In a three-stage planetary gearbox this piece collects the drive from the first planets and passes it to the second sun. The datum is its face toward the planets.

- Three hardened dowel pins, 3 x 8 mm (3.005 mm across), on a 9.6 mm radius, standing 4.9 mm out of the datum face.
- Second sun: enters from the far face on a stub of 11 shortened teeth, module 0.6, 7.02 mm across and 2.5 mm long. Its shoulder, 8.2 mm across, seats on that face.
- Motor shaft: 5 mm, can reach 0.75 mm past the datum, or 1 mm when the disc slides back through its 0.25 mm of end play, and must not touch.
- Ring gear round it: 27 mm bore. The three planets must share the load.
- A flat washer turns against the far face.
- Torque 0.95 N m peak, 1,620 rpm, both ways.
- At most 4 mm thick; 3,000 a year.

Load sharing decides the support: there is none. The disc is 26.6 mm across, 0.2 mm clear of the ring's teeth, and floats until its three planets pull equally.

It is turned from toughened 42CrMo4, 3.5 mm thick. The pin holes are reamed in one set-up to 2.99 mm, 0.015 mm tight. They grip 3.1 mm of each pin, and the pins end 0.4 mm below the far face, clear of the washer.

The middle is drilled 6.2 mm and broached right through with 11 tooth spaces, 6.3 to 7 mm across. They are slightly tight on the stub's tips and flanks, so the teeth carry the torque and the press keeps the sun in. A 7.2 mm countersink leads the stub in and still leaves a land for its shoulder.

The rest of the hole stays open for the motor's shaft, which keeps 0.65 mm all round, or 0.45 mm on one side when the disc has floated over. Endways a 2.5 mm stub leaves 1 mm open, which is too little: the longest shaft keeps 0.25 mm from the stub, and nothing once the disc has slid back, so the two can touch. The sun's designer is therefore asked to shorten the stub to 2 mm. That leaves 1.5 mm open and keeps the shaft 0.5 mm clear at worst; the stub's teeth then bear about 60 MPa at peak torque, little for this steel. A 4 mm disc would clear the shaft as well, but would take 0.5 mm of the 0.75 mm of end play that the three stages share. The disc takes the shorter stub as it is, since its hole is broached right through.

The part in FreeCAD (millimetres):

```python
"""First carrier. Origin on the face toward its planets."""

from math import acos, cos, pi, radians, sin, tan
import FreeCAD as App
import Part
from FreeCAD import Vector

BREAK = 0.2
MODULE, PRESSURE_ANGLE = 0.6, 20
RING_TEETH = 46
SUN_TEETH, PLANET_TEETH = (17, 11, 11), (14, 17, 17)
SUN_SHIFT = 0.5
THINNING = 0.04
PLANETS = 3
CARRIER_T = (3.5, 3.5, 5.5)
PIN_D = (3, 3, 5)
CARRIER_D = 26.6
SPLINE_MAJOR = 7
SPLINE_MINOR = 6.3
SPLINE_PILOT, SPLINE_MOUTH = 6.2, 7.2  # the carrier's hole before broaching, and its countersink
PIN_PRESS = 0.01
FLANK_PRESS = 0.01
ORBIT_R = [MODULE * (RING_TEETH - z) / 2 for z in PLANET_TEETH]


def polar(r, angle):
    return Vector(r * cos(angle), r * sin(angle), 0)


def spline(points):
    curve = Part.BSplineCurve()
    curve.interpolate(points)
    return curve.toShape()


def toothed(teeth, shift, thinning, inner_d, outer_d):
    """Involute teeth with round roots, the first on +x."""
    alpha = radians(PRESSURE_ANGLE)
    base_r = MODULE * teeth / 2 * cos(alpha)
    root_r = inner_d / 2
    tip_r = outer_d / 2
    foot_r = max(base_r, root_r)
    half = (pi / 2 + 2 * shift * tan(alpha) - thinning / MODULE) / teeth + tan(alpha) - alpha
    radii = [foot_r + (tip_r - foot_r) * (i / 5) ** 1.5 for i in range(6)]
    flank = [(r, half - tan(acos(base_r / r)) + acos(base_r / r)) for r in radii]
    pitch = 2 * pi / teeth
    edges = []
    for mid in (k * pitch for k in range(teeth)):
        rising = [polar(r, mid - a) for r, a in flank]
        falling = [polar(r, mid + a) for r, a in reversed(flank)]
        next_foot = polar(foot_r, mid + pitch - flank[0][1])
        edges += [
            spline(rising),
            Part.Arc(rising[-1], polar(tip_r, mid), falling[0]).toShape(),
            spline(falling),
            Part.Arc(falling[-1], polar(root_r, mid + pitch / 2), next_foot).toShape(),
        ]
    return Part.Face(Part.Wire(edges))


def spline_hole():
    return toothed(SUN_TEETH[1], SUN_SHIFT, THINNING + FLANK_PRESS, SPLINE_MINOR, SPLINE_MAJOR)


stage = 0

carrier = Part.makeCylinder(CARRIER_D / 2, CARRIER_T[stage])
rims = [e for e in carrier.Edges if isinstance(e.Curve, Part.Circle)]
carrier = carrier.makeChamfer(BREAK, rims)

mouth_depth = (SPLINE_MOUTH - SPLINE_PILOT) / 2
mouth = Part.makeCone(
    SPLINE_PILOT / 2, SPLINE_MOUTH / 2, mouth_depth, Vector(0, 0, CARRIER_T[stage] - mouth_depth)
)
carrier = carrier.cut(mouth)
carrier = carrier.cut(spline_hole().extrude(Vector(0, 0, CARRIER_T[stage])))

for k in range(PLANETS):
    center = polar(ORBIT_R[stage], 2 * pi * k / PLANETS)
    carrier = carrier.cut(Part.makeCylinder((PIN_D[stage] - PIN_PRESS) / 2, CARRIER_T[stage], center))

result = carrier
Part.show(result)
```
